A pool cleaner is lifted by a crossbar between two arms that swing past its hood. This is the right-hand arm. Distances are from the machine's middle plane, and heights are above the pivot axis.

- Pivot: a 6 mm steel pin. A sliding shoe 24 mm across ends at 169.85. A push-on cap, 10.5 mm across, closes the pin with its underside at 204.7.
- Crossbar: PVC pipe of 48.3 mm diameter, with its axis at height 204 and its end at 159. It is cemented in and must stay airtight, since it serves as a float.
- The hood's side reaches 167, and the arm swings past it by about 80° each way.
- Lifting load: 75 N upward on this arm.
- Sun, chlorine, wet hands.
- 20,000 a year.

The arm has to go round the hood, so the lift also bends it. Its blade lies about 35 mm outside the line of pull, and 75 N × 35 mm is 2.6 N·m. Taken as a channel 30 × 18 mm with 2.4 mm walls, the blade sees about 7 MPa, which is low for ASA.

The section is a D that is open toward the machine. It gives a smooth outside for the hand and a hollow that one mould core can form along the pivot's direction. A lengthwise rib and a crossed pair stiffen the open side.

At the top a 54 mm socket takes 24 mm of the pipe in a 48.4 mm bore, flared at its mouth for cement. The arm's outer skin closes the far end, which keeps the air in.

At the foot a 24 mm hub has a bore for the pin, which its draft widens from 6.2 mm at the shoe to 6.9 mm at the cap, and a recess of 11 mm diameter in which the cap sits.

CAD program (CadQuery, mm):

```python
"""Right arm."""

from math import radians, tan
import cadquery as cq

wall = 2.4
lean, least = 1, 0.55  # degrees of draft: on walls, and on ribs and in bores
slope = tan(radians(lean))
handle_h = 204
handle_tube_d = 48.3
socket_mouth_x, socket_depth, socket_d = 135, 24, 54
hub_x, hub_face_x, hub_r = 170, 206, 12
arm_rows = [(0, 205.5, 11, 0), (25, 206, 13, 2.5), (58, 207, 15, 6), (96, 206.5, 17, 7.5), (134, 204.5, 19, 6.5), (166, 200, 21.5, 3.5), (187, 195.5, 23.5, 0.7), (handle_h, 190, 24, 0)]  # h, outer x, half width, bow
arm_crown = [(10, 185, 22.3), (18, 179, 17.5), (23, 172.5, 11), (25, 167, 5.5)]  # the blade flows over the socket's end: height above the grip, outer x, half width
arm_edge = [(hub_x, 11), (180, 27), (189, 57), (189, 95), (180, 133), (161, 163), (socket_mouth_x, 178.5)]
arm_cross_h, arm_cross_angle, arm_hollow_drop = 88, 32, 16
pin_d = 6
cap_d = 10.5


def mix(rows, at):
    """The row that lies between two of a table's rows."""
    a, b = next(((a, b) for a, b in zip(rows, rows[1:]) if at <= b[0]), rows[-2:])
    return [u + (v - u) * (at - a[0]) / (b[0] - a[0]) for u, v in zip(a[1:], b[1:])]


def peg(d, length, x, z=0, draft=lean):
    """A drafted pin or hole that points along +x and has diameter d at x. A negative draft widens."""
    end_r = d / 2 - length * tan(radians(draft))
    return (
        cq.Workplane("XY", origin=(x, 0, z))
        .polyline([(0, 0), (0, d / 2), (length, end_r), (length, 0)])
        .close()
        .revolve(360, (0, 0, 0), (1, 0, 0))
    )


def pad(size, length, origin, angle=0, draft=lean):
    """The same with an oblong for its foot."""
    less = length * tan(radians(draft))
    return (
        cq.Workplane("YZ", origin=origin)
        .transformed(rotate=(0, 0, angle))
        .rect(*size)
        .workplane(offset=length)
        .rect(size[0] - 2 * less, size[1] - 2 * less)
        .loft(ruled=True)
    )


def arm_blade(inset):
    """The arm's blade: D-shaped sections that are open toward the middle."""
    sections, start = [], socket_mouth_x - 5
    for h, x, half, bow in arm_rows + [(handle_h + up * (1 - 2 * inset / socket_d), x, half, 0) for up, x, half in arm_crown]:
        x, half = x - inset, half - inset
        nose = min(1.15 * half, 6 + h / 5 - inset / 2)
        back = half + (x - nose - start) * slope
        curve = [(x - nose, half), *((x + nose / 3, s * (half - 4 / 3 * nose * slope)) for s in (1, -1)), (x - nose, -half)]
        corners = [cq.Vector(u, bow + v, h) for u, v in (curve[-1], (start, -back), (start, back), curve[0])]
        round_side = cq.Edge.makeBezier([cq.Vector(u, bow + v, h) for u, v in curve])
        sections.append(cq.Wire.assembleEdges([round_side, *(cq.Edge.makeLine(a, b) for a, b in zip(corners, corners[1:]))]))
    return cq.Workplane(obj=cq.Solid.makeLoft(sections))


def arm_head():
    """The socket as a solid."""
    r, start, end = socket_d / 2, socket_mouth_x - 2, socket_mouth_x + socket_depth
    return (
        cq.Workplane("XZ", origin=(0, 0, handle_h))
        .polyline([(start, 0), (start, -r), (end + 2, 0.5 - r), (end + 5.5, 4.5 - r), (end + 5.5, 0)])
        .close()
        .revolve(360, (0, 0, 0), (1, 0, 0))
        .edges(cq.selectors.RadiusNthSelector(1))
        .fillet(1.5)
    )


def arm_bore():
    """The seat of the tube."""
    seat, end = handle_tube_d / 2 + 0.05, socket_mouth_x + socket_depth
    return (
        cq.Workplane("XZ", origin=(0, 0, handle_h))
        .polyline([(socket_mouth_x - 1, 0), (socket_mouth_x - 1, seat + 1.2), (socket_mouth_x + 0.8, seat + 0.25), (end, seat), (end, 0)])
        .close()
        .revolve(360, (0, 0, 0), (1, 0, 0))
    )


def arm_inside():
    """All that lies inboard of the arm's open edge."""
    return (
        cq.Workplane("XZ")
        .spline(arm_edge)
        .lineTo(arm_edge[-1][0], 300)
        .lineTo(50, 300)
        .lineTo(50, -60)
        .lineTo(arm_edge[0][0], -60)
        .close()
        .extrude(80, both=True)
    )


def arm_ribs():
    middle = [(0, 0), (0, 13), *((bow, h) for h, _, _, bow in arm_rows[2:-1])]
    sections = []
    for x, half in ((socket_mouth_x, 0.5), (hub_face_x + 2, 1.2)):
        left, right = ([(y + s * half, h) for y, h in middle] for s in (-1, 1))
        section = (
            cq.Workplane("YZ", origin=(x, 0, 0))
            .spline(left)
            .lineTo(*right[-1])
            .spline(right[-2::-1], includeCurrent=True)
            .close()
        )
        sections.append(section.val())
    ribs = cq.Workplane(obj=cq.Solid.makeLoft(sections, True))
    cross = (hub_x + 12, mix(arm_rows, arm_cross_h)[-1], arm_cross_h)
    for s in (-1, 1):
        ribs = ribs.union(pad((1.2, 80), 30, cross, s * arm_cross_angle, -least))
    return ribs


def make_right_arm():
    room = (
        arm_blade(wall)
        .union(peg(2 * (hub_r - wall), hub_face_x - hub_x - wall + 1, hub_x - 1))
        .cut(peg(socket_d - 2, 80, socket_mouth_x - 6, handle_h, -least))
        .cut(pad((socket_d, 2 * arm_hollow_drop), 80, (socket_mouth_x - 6, 0, handle_h), draft=-least))
        .cut(arm_ribs())
        .cut(peg(pin_d + 4, 45, hub_x - 2, draft=-least))
    )
    tunnel = peg(handle_tube_d - 2.9, 50, socket_mouth_x + socket_depth, handle_h, least).intersect(arm_blade(wall))
    hub = (
        cq.Workplane("XY")
        .polyline([(hub_x - 2, 0), (hub_x - 2, hub_r + 0.1), (hub_face_x, hub_r - 0.5), (hub_face_x, 0)])
        .close()
        .revolve(360, (0, 0, 0), (1, 0, 0))
        .faces(">X")
        .edges()
        .fillet(5)
    )
    return (
        arm_blade(0)
        .union(arm_head())
        .union(hub)
        .cut(room.add(arm_bore()).add(tunnel))
        .cut(arm_inside())
        .cut(peg(pin_d + 0.15, 50, hub_x - 3, draft=-least))
        .cut(peg(cap_d + 0.5, 8, hub_face_x - 1.5, draft=-lean))
    )


result = make_right_arm()
```
